Seal the rear service window in a robot's forearm. The window is 127 × 86 mm with 10 mm corners, in cast aluminium. Round it the casting has a rebate, 5 mm wide and 2 mm deep, for the seal.

A 6 mm aluminium cover closes the window. It is drawn down metal to metal on the casting outside the rebate, by four corner screws only, 143 mm apart lengthwise and 98 mm across. The seal should therefore push back with no more than 150 N in all, or the cover will bow between them.

Fine grinding dust and the odd splash must stay out, at 0 to 45 °C. The forearm rolls, so the window may face any way while a fitter has the cover off, and the seal must not drop out. Expect a few openings in the arm's life, and 300 seals a year.

With screws only at the corners, the seal has to be soft. Solid rubber would push the cover up between them. I choose closed-cell EPDM foam, which also soaks up no water.

The sheet is 3 mm thick. The cover closes the 2 mm rebate, so the foam is squeezed by a third, whatever the torque on the screws. At that squeeze I reckon on 0.25 N per mm. Round a middle line of about 420 mm this makes some 105 N, within the 150 N allowed.

The frame is 4.5 mm wide, starts flush with the window's edge and leaves 0.5 mm of the rebate free, so that the foam can spread sideways. Its outside is 136 × 95 mm. One closed frame has no joints to leak at the corners.

The foam is self-adhesive, so it stays in the casting whichever way the window faces. A laser cuts the frame from sheet, with no die to buy.

CAD program (build123d, mm):

```python
"""Rear gasket."""

import math
from build123d import *

POINT = 140
FOAM_T = 3
FOAM_W = 4.5


def outline(corners):
    """A polygon; a third number rounds that corner."""
    points = [c[:2] for c in corners]
    turn = sum(a[0] * b[1] - a[1] * b[0] for a, b in zip(points, points[1:] + points[:1]))
    with BuildSketch() as shape:
        Polygon(*(points if turn > 0 else points[::-1]), align=None)
        for x, y, *radius in corners:
            if radius:
                fillet(shape.vertices().sort_by_distance((x, y, 0))[0], radius[0])
    return shape.sketch


def box_outline(x0, x1, y0, y1, radius):
    return outline([(x0, y0, radius), (x1, y0, radius), (x1, y1, radius), (x0, y1, radius)])


def turned(profile, face=Plane.XY):
    """A solid of revolution about the face's z, from corners (r, z)."""
    with BuildPart() as part:
        revolve(Plane.XZ * outline(profile), Axis.Z)
    return face.location * part.part


def drill(*patterns):
    for h in patterns:
        r, major = h.d / 2, (h.thread or h.d) / 2
        mouth = [(h.sink / 2, 0), (major, major - h.sink / 2)] if h.sink else [(major, 0)]
        step = [(major, -h.thread_depth), (r, -h.thread_depth)] if 0 < h.thread_depth < h.depth else []
        point = r / math.tan(math.radians(POINT / 2)) if h.kind in ("blind", "reamed") else 0
        cutter = turned([(0, 0), *mouth, *step, (r if step else major, -h.depth), (0, -h.depth - point)])
        add([h.face.location * Pos(*spot) * cutter for spot in h.spots], mode=Mode.SUBTRACT)


ROOT_X = 140
ROOT_WALL = 16
REAR_COVER_END = 301
WINDOW_R = 43
WINDOW_CORNER = 10


def rear_window(wider=0):
    return box_outline(ROOT_X + ROOT_WALL - wider, REAR_COVER_END - 18 + wider, -WINDOW_R - wider, WINDOW_R + wider, WINDOW_CORNER + wider)


def flat_piece(shape, thickness, *holes):
    with BuildPart() as piece:
        extrude(shape, amount=thickness)
        drill(*holes)
    return piece.part


shape = rear_window(FOAM_W)
windows = [rear_window()]

with BuildSketch() as sheet:
    add(shape)
    add(list(windows), mode=Mode.SUBTRACT)

result = flat_piece(sheet.sketch, FOAM_T)
```
